- Purpose: passes the weight of a hydraulic motor and its housing into a post.
- Datum: the post's centre line. The post is square tube, 80 mm wide with a 4 mm wall, and comes from below.
- From above stands the motor's upright mounting plate: 25 mm thick, its faces 20 and 45 mm to one side of the datum. Along the machine it is 140 mm wide at its foot; from there its edges slope out, 45 mm a side in 15 mm of height, to a width of 230 mm.
- Both neighbours are weldable steel and are joined for good.
- The motor's round housing, 219 mm in diameter, runs from the mounting plate over the post, and passes 20 mm above the support level.
- Weight carried is about 50 kg; allow 1.5 kN for shocks in driving.
- Outdoors, painted with its neighbours. 40 a year.

The mounting plate stands almost over one wall of the post, so the load goes nearly straight down and bends this piece very little. A flat 10 mm plate of S235 is enough. It mainly gives two welds a place to lie, since the upright plate is wider than the tube and sits off its centre.

Along the machine it measures 160 mm, 10 mm more at each end than the 140 mm foot, so a weld along the foot can run its full length. The foot's two ends get no weld: the upright plate's edges slope out over them, and are only 3 mm up at this piece's edge. The other way it is 180 mm, centred on the post, so both faces of the upright plate and all four sides of the tube can be welded. The face away from the post's centre gets a 5 mm fillet over its full 140 mm, which alone takes the 1.5 kN at 1500 / (3.5 x 140) = 3 N/mm2. Over the other face the housing leaves a torch only 20 mm at the middle, so that side gets 30 mm of weld from each end, where the gap is 28 to 46 mm.

It has no holes and no machined face. The laser cuts the outline with 4 mm corners, and the piece is painted with the finished weldment.

The part in build123d (millimetres):

```python
"""Stand top."""

from build123d import *

CUT = Mode.SUBTRACT
STAND_PLATE = 160
STAND_T = 10


def holes(d, spots, z0, z1, place=Location()):
    add([place * Solid.make_cylinder(d / 2, abs(z1 - z0), Plane((*p, min(z0, z1)))) for p in spots], mode=CUT)


w = STAND_PLATE + 20
h = STAND_PLATE
t = STAND_T
r = 4
drilled = ()

with BuildPart() as part:
    with BuildSketch():
        RectangleRounded(w, h, r)
    extrude(amount=t)
    for d, spots in drilled:
        holes(d, spots, 0, t)

result = part.part
```
